This part carries a motor drive's power terminals and joins its earth conductors to the casting, 4,000 times a year. With x from the drive's middle and y from its lower rim, it lies on six bare M4 posts (x -132, -22, 132; y 118, 192), the lower three shared with a cable-screen bracket, and holds two terminal blocks (x -84, 40; y 168; screws at ±47 mm, their covers' screws 18 mm lower), two M6 earth lugs (x -22, 112; y 160), a filter core (x -114, -54; y 252), filter board pillars (x -128, -40; y 256) and guard pillars (x -13, 93; y 204), all fitted from the front. Live 14 mm conductors at x -10, 40 and 90, y 246.5, and live bars from y 270 need 5.5 mm of clearance; an 8 mm boss stands at x -139, y 241.

All these parts stand on one plane, so a flat plate carries them. It is laser cut from 2 mm galvanised sheet; at 4,000 a year that saves a large press tool. The zinc is left unpainted and touches the bare posts, which gives the earth lugs their path into the casting.

The outline follows the live metal. On the motor side the plate ends at y 230, which leaves 246.5 - 7 - 230 = 9.5 mm to the conductors and keeps steel from closing around a phase. On the mains side it must reach the filter's feet, so it runs up to y 264, still 6 mm short of the bars. The step between the two lies at x -30. A notch in the left edge clears the boss.

Fourteen 5.4 mm holes take pressed-in M4 nuts and two 6 mm holes take pressed-in earth studs, because the rear cannot be reached after fitting. Six 4.5 mm holes match the posts.

The model, in FreeCAD:

```python
"""Terminal plate."""

import FreeCAD as App
import Part
from FreeCAD import Vector

CLEAR = {3: 3.4, 4: 4.5, 5: 5.5, 6: 6.6}  # clearance holes
CLINCH = {4: (5.4, 7.9, 2), 5: (6.4, 8.7, 2), 6: (8.7, 11, 4)}  # clinch nuts: hole, body, height
WING_SCREWS = [(s * 139, 241) for s in (-1, 1)]  # their bosses stand on the casting, and the plate is notched round the left one
MAINS_X, MOTOR_X = -84, 40  # middles of the two power paths
SIGNAL_X = (MAINS_X + MOTOR_X) / 2
POST_D = 8
PLATE_T = 2
PLATE_HALF, PLATE_Y = 140, (108, 230, 262)  # half width; lower edge, upper edge at the motor side, and a line 2 below the upper edge at the mains side
CLAMP_POSTS = [(x, 118) for x in (-132, SIGNAL_X, 132)]
TERMINAL_POSTS = CLAMP_POSTS + [(-132, 192), (SIGNAL_X, 192), (132, 192)]
TERMINAL_Y = 168
TERMINAL_EAR_X = 47
LID_SCREW_Y = -18
EARTH_STUDS = [(SIGNAL_X, 160), (112, 160)]
CASE_SCREWS = [(MAINS_X + s * 30, 252) for s in (-1, 1)]
FILTER_ROWS = (204, 256)
FILTER_FEET = [(MAINS_X + s * 44, FILTER_ROWS[1]) for s in (-1, 1)]
GUARD_POSTS = [(MOTOR_X + s * 53, 204) for s in (-1, 1)]


def shifted(points, by):
    return [(x + by[0], y + by[1]) for x, y in points]


def rounded(solid, radius):
    """Solid with its upright edges rounded."""
    return solid.makeFillet(radius, [e for e in solid.Edges if e.BoundBox.ZLength > PLATE_T / 2])


def pads(points, width, height, radius):
    """Cutters through the plate, centred on the points."""
    return [
        rounded(Part.makeBox(width, height, PLATE_T + 2, Vector(x - width / 2, y - height / 2, -1)), radius)
        for x, y in points
    ]


def discs(points, diameter):
    """Round cutters through the plate."""
    return [Part.makeCylinder(diameter / 2, PLATE_T + 2, Vector(x, y, -1)) for x, y in points]


def outline(points):
    corners = [Vector(x, y, 0) for x, y in points]
    return Part.Face(Part.makePolygon(corners + corners[:1]))


TERMINAL_SCREWS = [(x + s * TERMINAL_EAR_X, TERMINAL_Y) for x in (MAINS_X, MOTOR_X) for s in (-1, 1)]
LID_SCREWS = shifted(TERMINAL_SCREWS, (0, LID_SCREW_Y))
TERMINAL_NUTS = TERMINAL_SCREWS + LID_SCREWS + FILTER_FEET + CASE_SCREWS + GUARD_POSTS

low, motor, mains = PLATE_Y
step = FILTER_FEET[1][0] + 10
plate = outline([(-PLATE_HALF, low), (PLATE_HALF, low), (PLATE_HALF, motor), (step, motor), (step, mains + 2), (-PLATE_HALF, mains + 2)])
plate = rounded(plate.extrude(Vector(0, 0, PLATE_T)), 3)
plate = plate.cut(discs(TERMINAL_POSTS, CLEAR[4]))
plate = plate.cut(discs(TERMINAL_NUTS, CLINCH[4][0]))
plate = plate.cut(discs(EARTH_STUDS, 6))
plate = plate.cut(pads(WING_SCREWS[:1], POST_D + 3, POST_D + 3, 3))

result = plate
Part.show(result)
```
